A servo's horn should give torque only. This part joins it to the next link of a small robot's arm or neck, runs in two bearings, and lets the leads through.

Heights from the horn's face, in mm:

- Horn: 16 across, centre hole 5 x 1.5 deep, four M2 threads on a 12 circle.
- Bearings 20 x 27 x 4, at 1 to 5 and 11.5 to 15.5. The outer one has a flange of 28.5 x 0.8 at its end toward the link, and its inner ring is 22.4 across.
- Next link: its face at 22, a centring bore of 20.4, four M2.5 screws on a 25 circle, a 2 dowel on the same circle.
- Two screws with 3.8 heads, 15.35 either side of the axis, hold the outer bearing. They are driven past this part from the link's side.
- A plug of 9.5 x 3.8 enters between the bearings, through a 0.8 liner, and leaves through the link.
- Load: 20 N sideways at 171; torque 0.76 N m.
- 90 a year.

The side load acts 158 mm beyond the outer bearing. With the bearings 10.5 mm apart, each sees 20 × 158 / 10.5 = 300 N or a little more. That asks for a stiff, true journal, so I turn the hub from aluminium 6061-T6 and add holes and window on a mill.

It is a cup. A 3 mm floor takes the horn's screws, and a pilot enters the horn's centre hole. The journal is 20.01 mm for a light press, with a 16.5 mm bore, which leaves 1.75 mm of wall.

Between the bearings 6.5 mm are free. The window is 14 x 6 mm there, and with its liner still passes the plug.

Above the outer bearing a 22.2 mm step touches its inner ring only. The 30 mm flange, 4 mm thick, has the link's threads and the dowel's hole. Its sides are cut flat, 26.4 mm across, so that the bearing's screws can pass. A short spigot centres the link.

CAD program (CadQuery, mm):

```python
"""Small hub."""

import cadquery as cq

BOND = 0.05  # on the diameter of a machined seat for a bonded sleeve or dowel, or of a pilot
PRESS = 0.01
LEAD = 0.5  # lead-in chamfers
CLEARANCE = {2: 2.4, 2.5: 2.9, 3: 3.4, 4: 4.5, 5: 5.5}
COUNTERBORE = {2: 4.3, 2.5: 5.2, 3: 6.5}
DOWEL_D = 2
KEEPER = (2, 6)
FAR = 200

# The F6704 bearing
bearing_bore, bearing_width, inner_ring, bearing_flange = 20, 4, 22.4, (28.5, 0.8)

# The servo's horn
horn_d, horn_pcd, horn_m, pilot_d = 16, 12, 2, 5

# The hub
foot, floor, bore, seat, step = 1, 3, 16.5, 11.5, 2.5
flange_d, flange_t, pcd, m, spigot = 30, 4, 25, 2.5, 2
window = (14, 6)

shoulder = seat + bearing_width
face = shoulder + step + flange_t  # from the horn to the face of the flange
top = face + spigot

keeper_radius = (bearing_flange[0] + KEEPER[0]) / 2 + 0.1
# Half the width across the flange's flats, past which the keepers go in.
hub_flat = round(keeper_radius - COUNTERBORE[KEEPER[0]] / 2, 1)
window_height = seat - 0.3 - window[1] / 2

pilot_r = pilot_d / 2 - 0.02
seat_r = (bearing_bore + PRESS) / 2
step_r = inner_ring / 2 - 0.1
rim = flange_d / 2
spigot_r = bearing_bore / 2 - 0.02
r = bore / 2

# The outside, radius and z, from the horn to the spigot, then back down the bore
profile = [
    (0, -1),
    (pilot_r - 0.3, -1),
    (pilot_r, -0.7),
    (pilot_r, 0),
    (horn_d / 2, 0),
    (horn_d / 2, foot),
    (seat_r - 0.3, foot),
    (seat_r, foot + 0.3),
    (seat_r, shoulder),
    (step_r, shoulder),
    (step_r, shoulder + step),
    (rim - 0.3, shoulder + step),
    (rim, shoulder + step + 0.3),
    (rim, face - 0.3),
    (rim - 0.3, face),
    (spigot_r, face),
    (spigot_r, top - LEAD),
    (spigot_r - LEAD, top),
    (r + 0.3, top),
    (r, top - 0.3),
    (r, floor),
    (0, floor),
]

floor_plane = cq.Workplane("XY", origin=(0, 0, floor))
face_plane = cq.Workplane("XY", origin=(0, 0, face))
window_plane = cq.Workplane("XZ", origin=(0, 0, window_height))

result = (
    cq.Workplane("XZ")
    .polyline(profile)
    .close()
    .revolve(360, (0, 0, 0), (0, 1, 0))
    # horn screws
    .copyWorkplane(floor_plane)
    .polarArray(horn_pcd / 2, 45, 360, 4)
    .hole(CLEARANCE[horn_m], floor)
    # flange screws and dowel
    .copyWorkplane(face_plane)
    .polarArray(pcd / 2, 45, 360, 4)
    .hole(m, flange_t)
    .copyWorkplane(face_plane)
    .pushPoints([(0, -pcd / 2)])
    .hole(DOWEL_D + BOND, flange_t)
    # flats
    .intersect(cq.Workplane("XY").box(2 * hub_flat, FAR, FAR))
    # window, through the +y wall only
    .copyWorkplane(window_plane)
    .slot2D(*window)
    .cutBlind(-flange_d)
)
```
